- Covers the two solder joints where a valve coil's winding meets its leads, and holds the leads so that a tug doesn't reach the joints.
- Datum: the coil's axis, and the top of the steel ring under the coil as height 0.
- Coil: 24 mm diameter. The joints lie on its side, 5 mm up and 3.6 mm apart.
- Housing: a steel shell of 27 mm diameter round the coil, with a slot 11 mm wide from its open lower end, 7.2 mm below height 0, up to height 19.4. The slot's upper corners have 1.5 mm radii. The part stands in this slot, above the steel ring.
- Leads: two, 22 AWG, leaving upward, 3.6 mm apart.
- Room: nothing beyond 19 mm from the coil's axis, so that nothing stands out past the side of the valve block below.
- Heat: the coil gives off up to 5 W. Indoor air, 15 to 40 °C.
- 1,500 a year.

The part sits on a warm coil, beside live joints and a steel edge, so it is an insulator that stays stiff when warm: glass-filled PBT, injection moulded.

It is a small hood with 1 mm walls. At its base the outline is 10.8 by 19.2 mm, to drop into the 11 by 19.4 mm of slot above the ring, with rounded corners to match. The open side is cut to a 12 mm radius, so it lies on the coil and can be glued there. The top reaches 18.3 mm from the axis, inside the 19 mm limit, and leaves about 5 mm over the winding for joints and wire.

Two notches, 1.9 mm wide and 3.6 mm apart, cut through the upper end wall and the outer face. The leads lie in them and can be potted from outside, which takes the tug. The sides have 1° of draft, and the parting follows the curved edge.

CAD program (CadQuery, mm):

```python
"""Lead cover. y points up along the coil's axis, and y = 0 is the cover's middle, at height 9.7."""

import cadquery as cq

SLOT_W = 11
SLOT_H = 26.6
SLOT_R = 1.5
SPACER_H = 7.2
COIL_D = 24
LEAD_REACH, LEAD_WALL, LEAD_PITCH, LEAD_NOTCH = 18.3, 1, 3.6, 1.9


def lead_cover_block(inset):
    """The lead cover's drafted outside, or with an inset its hollow. z points away from the coil, whose axis is y."""
    profile = (
        cq.Sketch()
        .rect(SLOT_W - 0.1 - 2 * inset, SLOT_H - SPACER_H - 0.1 - 2 * inset)
        .vertices()
        .fillet(SLOT_R - inset)
        .reset()
    )
    return (
        cq.Workplane("XY", origin=(0, 0, COIL_D / 3))
        .placeSketch(profile)
        .extrude(LEAD_REACH - COIL_D / 3 - inset, taper=1)
        .faces(">Z")
        .edges()
        .fillet(1.25 - inset)
    )


outside, hollow = lead_cover_block(0), lead_cover_block(LEAD_WALL)
coil = cq.Workplane("XZ").circle(COIL_D / 2).extrude(SLOT_H / 2, both=True)
notches = (
    cq.Workplane("XY", origin=(0, (SLOT_H - SPACER_H) / 2, LEAD_REACH))
    .rarray(LEAD_PITCH, 1, 2, 1)
    .slot2D(2 * LEAD_NOTCH, LEAD_NOTCH, 90)
    .extrude(-LEAD_WALL - LEAD_NOTCH)
)

result = outside.cut(hollow).cut(coil).cut(notches)
```
